This is the sliding core of a steering shaft, 30,000 a year, measured here from the flange's coupling face, positive toward the tube. The flange grips it in an 18.5 by 13 mm two-flat bore from 0 to 15.5 mm, and a 12 mm plain bush guides it from −29.5 to −14.5 mm. Between the two it passes through a rubber disc, 9.5 mm thick with a 19 mm bore, that lies on the coupling face, and a plate with a 12.5 mm hole from −12.5 to −9.5 mm. The tube has the same two-flat bore, its mouth travels from 15.5 to 53.5 mm, where a 4 mm dimple, 11 mm inside the mouth and 1.5 mm deep on the round side, must stop it, and a plug comes to 120.5 mm at the shortest. It also carries a 14 mm long plastic slide sleeve at its tip and, under one flat, a 37.8 by 8.8 mm shoe on leaf springs, 4.9 mm high together; loads are 100 Nm of torque with 70 Nm of bending at the bush, and twice both at proof.

Bending at the bush sets the steel: an 11.9 mm spigot sees 70,000 / 165 = 424 MPa. Cold-formed 42CrMo4, with a yield of about 700 MPa, carries that, and forming gives spigot and flats in one piece. The proof load brings 848 MPa, though, about 150 MPa past that yield, and would leave a set. So the formed bar is hardened and tempered in protective gas to a yield of at least 900 MPa, which 42CrMo4 reaches at the spigot's thickness and which is 6% above the proof stress. It is then straightened to 0.05 mm, half its play in the bore, before the pocket and groove are milled.

The flange is welded on after that, with the bar preheated. The weld softens the steel beside it, and the full section there sees 140,000 / 427 = 328 MPa of bending at proof and 200,000 / 648 = 309 MPa of shear from the torque, together about 630 MPa. The spigot begins 5.5 mm beyond the weld. A hardness test on the first welded bars must show that the spigot has kept its strength, and that the softened steel still has a yield above 630 MPa.

The bar is 18.4 by 12.9 mm, 0.1 mm under the bore, and ends at 120 mm. Its last 14 mm is reduced to 16 by 10.5 mm for the sleeve, with a 3 mm cross hole that the plastic fills as a key. Behind the flange, 3 mm of full section is left for a weld.

A milled pocket, 38 by 9 mm with rounded corners, lies from 66 to 104 mm, so the tube always covers the shoe. A groove 43 mm long and 1.8 mm deep takes the dimple; its end at 66.5 mm stops the pull-out.

CAD program (FreeCAD, mm):

```python
"""Inner shaft. Cold formed from wire, with a spigot at one end and the liner's core at the other, then hardened and tempered to a yield of at least 900 MPa"""

import FreeCAD as App
import Part
from FreeCAD import Vector
from math import cos, radians, sin

disc_x = 49.5
disc_t = 9.5
spigot_d = 12
spigot_play = 0.1
spigot_l = 30
flange_h = 15.5
tube_x = 92.5
bore = (18.5, 13)
bar = (18.4, 12.9)
bar_l = 120
bar_tail = 3
core = (16, 10.5)
liner_l = 14
liner_key = 3
pull_out = 20
dimple_at = 11
dimple_d = 4
groove_w = 4.6
groove_depth = 1.8
pocket_at = 85
pocket_l = 38
pocket_w = 9
pocket_r = 3
shoe_t = 2
spring_t = 0.8
spring_leg = 18
spring_r = 8
spring_angle = 8
leaves = 2
flange_x = disc_x + disc_t
push_in = tube_x - flange_x - flange_h
groove_l = push_in + pull_out + dimple_d + 1
groove_at = tube_x + dimple_at + pull_out + (dimple_d - groove_l) / 2 - flange_x
leaf_pitch = spring_t / cos(radians(spring_angle / 2))
spring_h = spring_leg * sin(radians(spring_angle / 2)) + spring_r * (1 - cos(radians(spring_angle / 2))) + spring_t + (leaves - 1) * leaf_pitch
pocket_floor = bore[1] / 2 - shoe_t - spring_h


def bar_profile():
    r, spigot = bar[0] / 2, (spigot_d - spigot_play) / 2
    shoulder = bar_l - liner_l
    return [(0, -spigot_l), (spigot - 0.5, -spigot_l), (spigot, 1 - spigot_l), (spigot, 1 - disc_t), (r, -bar_tail), (r, shoulder), (0, shoulder)]


def flats(thickness):
    return Part.makeBox(30, thickness, 3 * bar_l, Vector(-15, -thickness / 2, -1.5 * bar_l))


def form_bar():
    liner_core = Part.makeCylinder(core[0] / 2, liner_l, Vector(0, 0, bar_l - liner_l)).common(flats(core[1]))
    points = [Vector(x, 0, z) for x, z in bar_profile()]
    profile = Part.Face(Part.makePolygon(points + points[:1]))
    turned = profile.revolve(Vector(0, 0, 0), Vector(0, 0, 1), 360)
    return turned.common(flats(bar[1])).fuse(liner_core)


def slot(x, z, length, width, depth):
    r, h = width / 2, (length - width) / 2
    a, b = Vector(x, -r, z - h), Vector(x, r, z - h)
    c, d = Vector(x, r, z + h), Vector(x, -r, z + h)
    outline = Part.Wire([
        Part.Arc(a, Vector(x, 0, z - h - r), b).toShape(),
        Part.LineSegment(b, c).toShape(),
        Part.Arc(c, Vector(x, 0, z + h + r), d).toShape(),
        Part.LineSegment(d, a).toShape(),
    ])
    return Part.Face(outline).extrude(Vector(depth, 0, 0))


pocket = Part.makeBox(pocket_w, bar[1] / 2, pocket_l, Vector(-pocket_w / 2, pocket_floor, pocket_at - pocket_l / 2))
corners = [e for e in pocket.Edges if abs(e.tangentAt(e.FirstParameter).y) > 0.9]
pocket = pocket.makeFillet(pocket_r, corners)
groove = slot(bar[0] / 2 - groove_depth, groove_at, groove_l, groove_w, bar[1] / 2)
key_hole = Part.makeCylinder(liner_key / 2, bar[0], Vector(0, -bar[0] / 2, bar_l - liner_l / 2), Vector(0, 1, 0))

result = form_bar().cut(pocket).cut(groove).cut(key_hole).removeSplitter()
Part.show(result)
```
